- Job: closes the top of a 1U rack power unit and keeps fingers from 240 V parts.
- Datum: x from the unit's middle, y from its front face, z from its underside.
- It lies on ledges at z 41.9 along all four sides. In front it meets a fixed strip, whose top is at z 42.9 as far as y 8.5 and then slopes down to the ledge at y 14. The case ends at x ±222 and y 203.2.
- M3 threads wait below it at (-45, 22), (90, 22), (-90, 196.7), (51, 196.7) and (±215.5, 101.6).
- An M5 earth lead joins its underside at (190, 85) and needs bare metal there.
- The next unit in the rack slides in just above: nothing may stand over z 43.6, screw heads included.
- Hands meet its edges during service. Indoor air, 0-45 °C.
- 4,000 a year.

A flat plate is enough, because the ledges support it on all sides. I make it 444 x 188.9 mm, starting at y 14.3, which leaves 0.3 mm to the foot of the front strip's slope. In 1 mm DC01 steel its top comes level with that strip at z 42.9.

Nothing may stand proud, so the six screws are countersunk. A normal M3 head is too deep for 1 mm sheet. I use undercut heads of 5.6 mm over 4.2 mm holes: the cone is 0.7 mm deep and leaves a 0.3 mm land.

The plate is turret-punched. The earth stud is welded on before powder coating, and its seat is masked. The edges are broken by 0.2 mm with a brush, by hand, since people lift the cover by them.

CAD program (OpenSCAD, mm):

```openscad
// Cover. x and y are the unit's; z = 0 is the cover's underside, which lies at z 41.9 in the unit.

$fn = 96;

DEPTH = 203.2;
BODY = 444;
SHEET = 1;
EDGE_BREAK = 0.2;  // on all outer edges of the plate, brushed before the coat
COVER_FROM = 14.3;
CORNER_X = 215.5;
LIP_SCREWS = [[-45, 22], [90, 22], [-90, DEPTH - 6.5], [51, DEPTH - 6.5]];  // into the front and rear ledges
SIDE_SCREW = [CORNER_X, DEPTH / 2];
SINK_D = 5.6;
SINK_HOLE = 4.2;

COVER_SCREWS = concat(LIP_SCREWS, [for (s = [-1, 1]) [s * SIDE_SCREW[0], SIDE_SCREW[1]]]);

eps = 0.01;

// Box from the origin with all twelve edges chamfered by c
module chamfered_box(size, c) {
    hull()
        for (inset = [[0, c, c], [c, 0, c], [c, c, 0]])
            translate(inset)
                cube(size - 2 * inset);
}

// 90 degree countersunk hole through the sheet
module sink_hole() {
    sink = (SINK_D - SINK_HOLE) / 2;
    rotate_extrude()
        polygon([
            [0, -eps],
            [SINK_HOLE / 2, -eps],
            [SINK_HOLE / 2, SHEET - sink],
            [SINK_D / 2 + eps, SHEET + eps],
            [0, SHEET + eps]
        ]);
}

module cover() {
    difference() {
        translate([-BODY / 2, COVER_FROM, 0])
            chamfered_box([BODY, DEPTH - COVER_FROM, SHEET], EDGE_BREAK);
        for (p = COVER_SCREWS)
            translate(p)
                sink_hole();
    }
}

cover();
```
